- Opaque backing of a toy robot's dark window. It carries two eye units and takes pushes on the window, 110 N anywhere. 100,000 a year.
- Datum: egg's axis, z up, front −y, mm. Skin: revolved Bezier (47.5, 42), (47.2, 66), (44.5, 85), (40.7, 115.6), (16, 117.8), (0, 117.8).
- Window's back: 3.6 under the skin, with a flange 0.7 beyond the face all round; the face's half outline (x, z) is (0, 107.8), (12.8, 105.8), (24.5, 97.3), (28.4, 83.7), (23.9, 71.1), (11.6, 66.1), (0, 65.3).
- Eye units: 21.6 square, sides tapering 28° forward; board faces 34.8 from the axis, z 83.2, turned ±19°, leaning up 16.5°.
- Eye retainer: (0, −26, 69.3), (0, −26, 96.3).
- Bezel bosses, 4 across: tips (±27.8, −27, 68.8).
- Shell bosses: (±25.2, −13, 90.5), (±19, −16.3, 101.6); a board lies under the latter at z 100.
- Chassis props: x ±7, up to z 70.5.
- Keys need 9 radius round (±9.7, −13.6) above z 102.
- Screws: 2 mm, for plastics. They hold the eye retainer to this part, and this part to the bezel's and the shell's bosses.

Black ABS blocks stray light, and one injection moulding can reach all these points. The base is a curved sheet 1.25 mm thick that lies against the back of the window all round the two eyes, so a push is spread before it travels on.

From there the load has three ways out. Two arms, 4.8 mm wide and 2 mm thick with a rib beneath, run back to the lower pair of shell bosses. Two tabs about 1.5 mm thick slip between board and shell at the brow. The chin leans on the chassis props.

The two eye windows have the units' own 28° taper. Each unit centres itself and cannot pass through to the front. Sockets of 4.2 mm bore find the bezel's bosses, with floors 1.5 mm thick for screws. Shallow scallops in the upper edge clear the keys.

I estimate 30 MPa for a push at the brow and about 40 at the very side, against a yield of 45. The side must be tested first.

CAD program (FreeCAD, mm):

```python
"""Face mask. Black behind the whole lens. It carries bezel, lens and eyes, and takes a push at its brow, its arms and its chin"""

import math
import FreeCAD as App
import Part
from FreeCAD import Vector

R = 47.5
DRAFT = 0.7
BAND_Z1 = 42
CROWN_Z = 117.8
DOME = [(R, BAND_Z1), (47.2, 66), (44.5, 85), (40.7, 115.6), (16, CROWN_Z), (0, CROWN_Z)]
LENS_LINE = ((0, 107.8), (12.8, 105.8), (24.5, 97.3), (28.4, 83.7), (23.9, 71.1), (11.6, 66.1), (0, 65.3))
LENS_BACK = 3.6
MASK_FRONT, MASK_BACK, MASK_LAP = LENS_BACK, 4.85, 0.25  # the lens lies on the mask
BEZEL_SCREWS, BEZEL_BOSS_Y, BEZEL_SOCKET = [(-27.8, 68.8), (27.8, 68.8)], -27, (4.2, 6.4, 1.5)  # the mask's sockets: bore, outside, floor
LUGS, LUG_Z, LUG_W, LUG_T = [(-25.2, -13), (25.2, -13)], 90.5, 4.8, 2  # the mask's arms
BROW_SCREWS, BROW_T = [(-19, -16.3), (19, -16.3)], 1.6  # its upper tabs, between the key board and the shell
EYE_ANGLE, EYE_Z, EYE_LEAN = 19, 84.3, 16.5
DIFFUSER_T, DIFFUSER_PINCH = 0.5, 0.1
BAFFLE = (21.6, 21.6)
BAFFLE_T = 3.8
BAFFLE_TAPER = 28
EYE_SCREWS = [(0, 69.3), (0, 96.3)]
CLAMP_Y = -26
BAFFLE_FRONT = LENS_BACK + DIFFUSER_T - DIFFUSER_PINCH
SCALLOP = (9.7, -22.6)
SCALLOP_R = 9
KEY_BOARD_Z = 100
SLIM_BOSS = 4
PILOT = 1.6
CLEAR = 2.2
RIB = 1.2


def along(curve, count):
    """Points and unit tangents, evenly spaced by length from end to end."""
    length = curve.length()
    params = [curve.parameterAtDistance(length * k / count, curve.FirstParameter) for k in range(1, count)]
    steps = []
    for u in [curve.FirstParameter] + params + [curve.LastParameter]:
        point, tangent = curve.getD1(u)
        steps.append((point, tangent.normalize()))
    return steps


def clamped_spline(points, start, end):
    """A smooth cubic through the points, by chord length, with these derivatives at its ends."""
    spans = [(b - a).Length for a, b in zip(points, points[1:])]
    slopes = [start] + [Vector(0, 0, 0) for _ in points[2:]] + [end]
    for _ in range(80):
        for i in range(1, len(points) - 1):
            h, k = spans[i - 1], spans[i]
            pull = (points[i] - points[i - 1]) * (3 * k / h) + (points[i + 1] - points[i]) * (3 * h / k)
            slopes[i] = (pull - slopes[i - 1] * k - slopes[i + 1] * h) * (1 / (2 * (h + k)))
    poles, knots = [points[0]], [0.0]
    for i, h in enumerate(spans):
        poles += [points[i] + slopes[i] * (h / 3), points[i + 1] - slopes[i + 1] * (h / 3), points[i + 1]]
        knots.append(knots[-1] + h)
    curve = Part.BSplineCurve()
    curve.buildFromPolesMultsKnots(poles, [4] + [3] * (len(spans) - 1) + [4], knots, False, 3)
    return curve


def meridian(depth=0):
    """The dome's meridian, so deep under the skin."""
    curve = Part.BezierCurve()
    curve.setPoles([Vector(r, 0, z) for r, z in DOME])
    steps = along(curve, 24)
    line = Part.BSplineCurve()
    line.interpolate(
        Points=[p + Vector(-t.z, 0, t.x) * depth for p, t in steps],
        InitialTangent=steps[0][1],
        FinalTangent=steps[-1][1],
    )
    return line


def egg(depth=0):
    """All of the dome that lies deeper than this. It runs on past the waist."""
    line = meridian(depth)
    level = BAND_Z1 - 1 - depth
    start, end = line.StartPoint, line.EndPoint
    rest = Part.makePolygon([end, Vector(0, 0, level), Vector(start.x, 0, level), start])
    face = Part.Face(Part.Wire([line.toShape()] + rest.Edges))
    return face.revolve(Vector(0, 0, 0), Vector(0, 0, 1), 360)


def outline_points(half, grow=0, count=14):
    """Evenly spaced round a symmetric outline, so many to each side."""
    curve = clamped_spline([Vector(x, 0, z) for x, z in half], Vector(1, 0, 0), Vector(-1, 0, 0))
    side = [p + Vector(-t.z, 0, t.x) * grow for p, t in along(curve, count)]
    return side + [Vector(-p.x, 0, p.z) for p in side[-2:0:-1]]


def loop(points):
    curve = Part.BSplineCurve()
    curve.interpolate(Points=points, PeriodicFlag=True, Parameters=[float(k) for k in range(len(points) + 1)])
    return Part.Wire([curve.toShape()])


def prism(half, grow=0):
    """A visor outline, drawn out toward the front."""
    points = [Vector(p.x, -5, p.z) for p in outline_points(half, grow)]
    return Part.Face(loop(points)).extrude(Vector(0, -60, 0))


def layer(outer, inner, within):
    """What lies between two depths under the skin, within a body."""
    return within.common(egg(outer)).cut(egg(inner))


def reach(x, z, depth):
    """How far before or behind the axis the dome lies there."""
    line = meridian(depth)
    low, high = line.FirstParameter, line.LastParameter
    for _ in range(50):
        middle = (low + high) / 2
        if line.value(middle).z < z:
            low = middle
        else:
            high = middle
    return math.sqrt(line.value(low).x ** 2 - x ** 2)


def boss(d, tip, root, at):
    """A drafted boss or core pin along z: d across at its tip, wider at its root."""
    way = 1 if root > tip else -1
    high = abs(root - tip)
    cone = Part.makeCone(d / 2, d / 2 + high * math.tan(math.radians(DRAFT)), high, Vector(0, 0, tip), Vector(0, 0, way))
    return cone.transformed(at.toMatrix())


def pilot(d, mouth, floor, at):
    """The core pin of a screw's pilot hole: d across at its mouth."""
    return boss(d - 2 * abs(floor - mouth) * math.tan(math.radians(DRAFT)), floor, mouth + (1 if mouth > floor else -1), at)


def rectangle(long, wide, z):
    x, y = long / 2, wide / 2
    return Part.makePolygon([Vector(-x, -y, z), Vector(x, -y, z), Vector(x, y, z), Vector(-x, y, z), Vector(-x, -y, z)])


def rib(long, wide, tip, root, at):
    """A drafted rib along z: long by wide at its tip."""
    more = 2 * abs(root - tip) * math.tan(math.radians(DRAFT))
    body = Part.makeLoft([rectangle(long, wide, tip), rectangle(long + more, wide + more, root)], True, False)
    return body.transformed(at.toMatrix())


def facing(x, z):
    """A placement on y = 0 whose z runs to the front."""
    return App.Placement(Vector(x, 0, z), App.Rotation(Vector(1, 0, 0), 90))


def eye_place(side):
    """The middle of an eye board's face, with z outward: left (-1), right (1), or on the front meridian (0)."""
    outward = Vector(0, -math.cos(math.radians(EYE_LEAN)), math.sin(math.radians(EYE_LEAN)))
    middle = Vector(0, -reach(0, EYE_Z, BAFFLE_FRONT), EYE_Z) - outward * BAFFLE_T
    turn = App.Placement(Vector(0, 0, 0), App.Rotation(Vector(0, 0, 1), side * EYE_ANGLE))
    return turn * App.Placement(middle, App.Rotation(Vector(1, 0, 0), 90 - EYE_LEAN))


def key_reliefs():
    """Shallow scallops in the bezel's flange and the mask's edge, for the small keys"""
    return [Part.makeCylinder(SCALLOP_R, 12, Vector(side * SCALLOP[0], SCALLOP[1] + SCALLOP_R, KEY_BOARD_Z + BROW_T + 0.5)) for side in (1, -1)]


def rounded_rectangle(long, wide, r, z):
    x, y = long / 2 - r, wide / 2 - r
    corners = [(x, y, 0), (-x, y, 90), (-x, -y, 180), (x, -y, 270)]
    arcs = [Part.makeCircle(r, Vector(cx, cy, z), Vector(0, 0, 1), a, a + 90) for cx, cy, a in corners]
    edges = []
    for k, arc in enumerate(arcs):
        following = arcs[(k + 1) % 4]
        edges += [arc, Part.makeLine(arc.Vertexes[-1].Point, following.Vertexes[0].Point)]
    return Part.Wire(edges)


def eye_seat():
    """The taper by which a baffle finds its window in the mask and rests there, about its board's face."""
    high = BAFFLE_T + 1
    inward = high * math.tan(math.radians(BAFFLE_TAPER))
    return Part.makeLoft([
        rounded_rectangle(BAFFLE[0], BAFFLE[1], 3, 0),
        rounded_rectangle(BAFFLE[0] - 2 * inward, BAFFLE[1] - 2 * inward, 3 - inward, high),
    ], True, False)


def bezel_sockets():
    return [boss(BEZEL_SOCKET[0], -BEZEL_BOSS_Y, R, facing(x, z)) for x, z in BEZEL_SCREWS]


posts = []
for x, z in EYE_SCREWS:
    posts.append(boss(SLIM_BOSS, -CLAMP_Y, R, facing(x, z)))
for x, y in LUGS:
    posts.append(rib(LUG_W, LUG_T, -y - 3, 32, facing(x, LUG_Z - LUG_T / 2 - 0.04)))
    posts.append(rib(RIB, 4, -y + 3.5, 32, facing(x, LUG_Z - LUG_T - 1.5)))
for x, y in BROW_SCREWS:
    posts.append(rib(LUG_W, BROW_T - 0.12, -y - 2.6, 30, facing(x, KEY_BOARD_Z + BROW_T / 2)))
mask = posts[0].multiFuse(posts[1:])
for x, y, z in [(x, y, LUG_Z) for x, y in LUGS] + [(x, y, KEY_BOARD_Z) for x, y in BROW_SCREWS]:
    mask = mask.cut(Part.makeCylinder(CLEAR / 2, 3 * LUG_T, Vector(x, y, z - 1.5 * LUG_T)))
mask = mask.common(egg(MASK_BACK - 0.6))

links = [boss(BEZEL_SOCKET[1] - 1, -BEZEL_BOSS_Y - 2, R, facing(x * 0.9, z + 2.3)) for x, z in BEZEL_SCREWS]
mask = mask.fuse(layer(MASK_FRONT, MASK_BACK, prism(LENS_LINE, MASK_LAP).multiFuse(links)))
for x, z in BEZEL_SCREWS:  # sockets, which the bezel's bosses locate
    socket = boss(BEZEL_SOCKET[1], -BEZEL_BOSS_Y - BEZEL_SOCKET[2], R, facing(x, z))
    mask = mask.fuse(socket.common(egg(MASK_FRONT + 0.15)))
    mask = mask.cut(Part.makeCylinder(CLEAR / 2, 4, Vector(x, BEZEL_BOSS_Y + 3, z), Vector(0, -1, 0)))
for socket in bezel_sockets():
    mask = mask.cut(socket)
for x, z in EYE_SCREWS:
    mask = mask.cut(pilot(PILOT, -CLAMP_Y, reach(x, z, MASK_BACK), facing(x, z)))
for side in (-1, 1):
    mask = mask.cut(eye_seat().transformed(eye_place(side).toMatrix()))
for relief in key_reliefs():
    mask = mask.cut(relief)

result = mask.removeSplitter()
Part.show(result)
```
